- Floor of a mobile robot's equipment bay; 1 a year, indoors, as light as practical.
- Datum: vehicle's middle, x right, y forward (mm).
- Skins round it: 697.6 × 1,047.6 inside, corner radius 8.
- Flush M6 into tubes below: (±130, ±505.8), (±80, −215).
- M6 through to tubes: frame (±335, ±120), (±335, ±360); arm pedestal (±80, 150), (±80, 310), moment 142 N m at rest and up to 281 when the arm brakes in a stop.
- Flush M4 to scanner brackets below: (293.3, −445.5), (276.4, −459.7), and both turned 180 degrees.
- M5 from above, no nuts possible: inverter (−228 ± 55, −337 ± 152); blowers (−160 ± 63, 30 ± 63), (−60 ± 63, −120 ± 63); cabinet (218 ± 65, −22.5 ± 215); computer (−55, −482), (245, −482), (−55, −278), (65, −278); duct (−124, −440 ± 37); earth (−128, −240).
- Cable passages, 44 wide: (0, 230), (218, −170).

The deck ties many units to a few tubes, so it is one flat plate of 694.6 × 1,044.6 mm. That leaves 1.5 mm to the skins all round, and its corners follow their 8 mm radius.

Nuts cannot be reached from below, so the M5 threads are cut in the plate itself. At 6 mm they are 1.2 diameters long. The same thickness takes the M6 countersinks, which are 3.4 mm deep and leave 2.6 mm below. In 6061 aluminium the plate weighs 12 kg; steel would be 34.

The pedestal's moment does not rest on the plate's threads. Its screws pass through 6.6 mm holes into the tubes, and the plate is only clamped between.

Laser cutting gives the outline and the two passages. The threads, countersinks and screw holes are drilled in a jig. Black anodising protects the surface; it must be scraped off under the earth screw.

The part in CadQuery (millimetres):

```python
"""Deck."""

import cadquery as cq

WIDTH, LENGTH, DECK_T = 700, 1050, 6
SKIN_T, SKIN_R = 1.2, 8  # thickness and inner corner radius of skirts and bands
SEAM_Y = 230
INNER_X, INNER_Y = WIDTH / 2 - SKIN_T, LENGTH / 2 - SKIN_T
SKIN_GAP = 3
DECK_PLAY = 1.5
TUBE = 30
END_Y = INNER_Y - SKIN_GAP - TUBE / 2
CROSS_Y = SEAM_Y - TUBE / 2
EDGING_SCREW_Y, DECK_END_X, BEARER_SCREW_X = (120, 360), 130, 80
BAR = 30
POST_X = WIDTH / 2 - BAR / 2
CABINET = dict(x=218, y=-22.5, floor_screws=(130, 430))
CABINET_CABLE_Y, CABLE_HOLE = -170, 44
EARTH_AT = (-128, -240)
STAND = dict(x=95, y=-380, deep=180, foot=22, screws=300, front_screw=-30)
BLOWER = dict(screws=126, at=((-160, 30), (-60, -120)))
DUCT, DUCT_AT = (40, 60, 335), (-124, -440)
SCANNER = dict(inset=26, heading=-50)
SCANNER_BRACKET = dict(nuts=(-59, 22))
UNIT_EAR = 14
INVERTER, INVERTER_AT = dict(long=290, across=(-55, 55)), (-228, -337)
ARM_Y = 230
PEDESTAL_SCREW_Y = 80
SIDES = (-1, 1)
CLEAR = {4: 4.5, 6: 6.6}
SUNK_HEAD = 2.24


def grid_of(long, wide, x=0, y=0):
    return [(x + i * long / 2, y + k * wide / 2) for i in SIDES for k in SIDES]


def both(*values):
    return [side * v for v in values for side in SIDES]


EDGING_SPOTS = [(x, y) for x in both(POST_X) for y in both(*EDGING_SCREW_Y)]
PEDESTAL_SPOTS = grid_of(2 * BEARER_SCREW_X, 2 * PEDESTAL_SCREW_Y, y=ARM_Y)
DECK_SPOTS = grid_of(2 * DECK_END_X, 2 * END_Y) + [(x, -CROSS_Y) for x in both(BEARER_SCREW_X)]
TURNS = [cq.Location((0, 0, 0), (0, 0, 1), angle) for angle in (0, 180)]  # the rear end of the vehicle, and the front
SCANNERS_AT = [turn * cq.Location((INNER_X - SCANNER["inset"], SCANNER["inset"] - INNER_Y, 0), (0, 0, 1), SCANNER["heading"]) for turn in TURNS]
SCANNER_SPOTS = [(where * cq.Location((SCANNER_BRACKET["nuts"][0], y, 0))).toTuple()[0][:2]
                 for where in SCANNERS_AT for y in both(SCANNER_BRACKET["nuts"][1] / 2)]
INVERTER_SPOTS = [(INVERTER_AT[0] + x, INVERTER_AT[1] + y) for x in INVERTER["across"] for y in both((INVERTER["long"] + UNIT_EAR) / 2)]
STAND_SPOTS = [(STAND["x"] + x, STAND["y"] + side * (STAND["deep"] + STAND["foot"] + 2) / 2)
               for side, xs in ((-1, both(STAND["screws"] / 2)), (1, (-STAND["screws"] / 2, STAND["front_screw"]))) for x in xs]  # the front ones lie clear of the cabinet
BLOWER_SPOTS = [p for x, y in BLOWER["at"] for p in grid_of(BLOWER["screws"], BLOWER["screws"], x=x, y=y)]
DUCT_SPOTS = [(DUCT_AT[0], DUCT_AT[1] + y) for y in both((DUCT[1] + UNIT_EAR) / 2)]
CABINET_SPOTS = grid_of(*CABINET["floor_screws"], x=CABINET["x"], y=CABINET["y"])
DECK_WAYS = [(0, ARM_Y), (CABINET["x"], CABINET_CABLE_Y)]

result = (
    cq.Workplane("XY")
    .box(2 * (INNER_X - DECK_PLAY), 2 * (INNER_Y - DECK_PLAY), DECK_T, centered=(True, True, False))
    .edges("|Z")
    .fillet(SKIN_R)
    .faces(">Z")
    .workplane(origin=(0, 0, DECK_T))
    .pushPoints(DECK_SPOTS)
    .cskHole(CLEAR[6], SUNK_HEAD * 6, 90)
    .pushPoints(SCANNER_SPOTS)
    .cskHole(CLEAR[4], SUNK_HEAD * 4, 90)
    .pushPoints(INVERTER_SPOTS + STAND_SPOTS + BLOWER_SPOTS + DUCT_SPOTS + CABINET_SPOTS + [EARTH_AT])
    .hole(5)  # M5 threads
    .pushPoints(EDGING_SPOTS + PEDESTAL_SPOTS)
    .hole(CLEAR[6])
    .pushPoints(DECK_WAYS)
    .hole(CABLE_HOLE)
)
```
